When a contactor's coil lets go, springs throw its 25 g contact carrier back with about 7 mJ, and something must stop it. The stop lies loose in a pocket of the case, 7.6 mm high, 16 mm wide and 4 mm deep to the carrier's rest position. The carrier's tail lands on it with about 39 mm² of its face and may overshoot by 0.6 mm at most. If more than 0.85 mJ comes back, the contacts open again. At rest the tail leans on it with 0.7 N. The place is indoors, warm and sometimes damp. The yearly need is 300,000.

The stop may return no more than 0.85 of 7 mJ, or 12%. An ordinary springy rubber gives back more, so I take a damping grade of NBR with 10% rebound, which returns 0.7 mJ. That figure is usually quoted at room temperature, and such a rubber gives back more as it warms, so the grade must also be tested at the case's working heat and stay under 12% there.

The piece fills the pocket's full 4 mm of depth. Stopping 7 mJ within 0.6 mm means a peak of about 2 x 7 / 0.6 = 23 N, or 0.6 MPa on the tail's 39 mm² at 15% compression. A medium-hard grade should give that, and the overshoot is to be tested, at the working heat too, where the rubber is softer.

It is a flat pad, 7.2 x 15.6 mm, with 0.2 mm of play on every side so that it drops in and has a little room to bulge. A flat outline can be cut from sheet with a steel-rule die and needs no mould. The corners are rounded to 0.5 mm.

CAD program (build123d, mm):

```python
"""Buffer. Lies in the case's pocket and takes the carrier's blow when the coil lets go."""

from build123d import *

PLAY = 0.2  # round the pad in its pocket; also from the case's back wall to the carrier at rest
WALL = 1.2
RIB = 1
INNER = 8
FLOOR = 4.5
HUMP_X, HUMP_Y = 0.7, 5
BACK = FLOOR + WALL
BARRIER_X = BACK + PLAY
BUFFER_X = HUMP_X + WALL
BUFFER_T = BARRIER_X - BUFFER_X

with BuildPart() as buffer:
    with BuildSketch():
        RectangleRounded(2 * (HUMP_Y - WALL - PLAY), 2 * (INNER - PLAY), RIB / 2)
    extrude(amount=BUFFER_T)

result = buffer.part
```
